We need the upper plate of a small school robot. It carries the battery and plug-in boards, and learners screw their own parts to it. It holds no circuit.

From the plate's centre, x right and y forward, in mm:
- four M3 posts below at (±43, ±30);
- two boards on top, each on M3 screws 16 apart centred at (±31.5, 40), their front edges at y 43;
- a board below on M2.5 screws at (±8, 6);
- two brackets below, M3 at (±8, 37.5);
- a switch board below, M3 at (-47.5, 0) and (-47.5, 20); some schools want it on the right;
- a battery holder, M3 at (±8, -23), which must slide 15 rearward to balance add-ons.

A hand may lean on it with 50 N at (0, 15), and it should not sag visibly. Add-ons use M3. Yearly need: 2,000.

A plate full of holes with no circuit is cheapest as a bare circuit board: FR4, drilled and routed, with no tool to pay for. The size is 105 x 90 mm, which leaves 5 mm outside the switch screws and 2 mm ahead of the front boards.

Thickness comes from the hand. Taken as a beam over the 86 mm between posts, 1.6 mm FR4 sags about 1 mm under 50 N; 1 mm board would sag about 4. The weakest line runs through a battery slot at x 8, where 56.9 mm of width remains. There 25 N x 35 mm gives 36 MPa, which FR4 carries easily.

Two slots, 3.2 mm wide and 23.5 mm long, let the holder slide nearly 18 mm back. The hole pattern is mirrored left to right, so the switch fits either side. Of the 48 M3 holes, 34 are left for add-ons. Four smaller holes of 2.7 mm complete the pattern, and the corners are cut by 7 mm.

The part in CadQuery (millimetres):

```python
"""Top deck."""

import cadquery as cq

SIDES = (-1, 1)
M3_HOLE = 3.2
M25_HOLE = 2.7
BOARD_T = 1.6
DECK_W, DECK_L, DECK_CORNER = 105, 90, 7
POST_X, POST_Y = 43, 30
POSTS = [(i * POST_X, j * POST_Y) for i in SIDES for j in SIDES]
END_ROW_Y = 39.5  # the rear row of spare holes, so far behind the centre
SIDE_ROW_X = 47.5
HOLE_SPAN = 16  # between the two screws of each front board, the M2.5 board below, the brackets and the holder
SLOT_FROM, SLOT_TO = -42.5, -19  # the battery holder's slots
BRACKET_SCREW_Y = 37.5


def both_sides(points):
    return sorted({(i * x, y) for x, y in points for i in SIDES})


MODULE_L = 43
MODULE_MARGIN = 3
MODULE_X = 31.5
MOTION_Y = 9  # front edge of the board that hangs below on M2.5 screws
SWITCH_SPAN = 20
FRONT_ROW_Y = MODULE_L - MODULE_MARGIN
UPPER_HOLES = POSTS + both_sides(
    [(SIDE_ROW_X, y) for y in (-SWITCH_SPAN, -9.5, 0, 9.5, SWITCH_SPAN)]
    + [(38.3, -8), (38.3, 8), (35.5, -31), (35.5, 31)]
    + [(26, y) for y in (-15.5, -5, 5.5, 21.5)]
    + [(x, -END_ROW_Y) for x in (0, 18, 34.5)]
    + [(x, FRONT_ROW_Y) for x in (0, HOLE_SPAN, MODULE_X - HOLE_SPAN / 2, MODULE_X + HOLE_SPAN / 2)]
    + [(HOLE_SPAN / 2, y) for y in (-5, MOTION_Y - MODULE_MARGIN, BRACKET_SCREW_Y)])
UPPER_SMALL_HOLES = both_sides([(0, 7), (0, 27), (31.5, 41.8)])

result = (
    cq.Workplane("XY")
    .box(DECK_W, DECK_L, BOARD_T, centered=(True, True, False))
    .edges("|Z").chamfer(DECK_CORNER)
    .faces(">Z").workplane(origin=(0, 0, 0))
    .pushPoints(both_sides([(HOLE_SPAN / 2, (SLOT_FROM + SLOT_TO) / 2)]))
    .slot2D(SLOT_TO - SLOT_FROM, M3_HOLE, 90)
    .cutThruAll()
    .faces(">Z").workplane(origin=(0, 0, 0))
    .pushPoints(UPPER_HOLES)
    .hole(M3_HOLE)
    .faces(">Z").workplane(origin=(0, 0, 0))
    .pushPoints(UPPER_SMALL_HOLES)
    .hole(M25_HOLE)
)
```
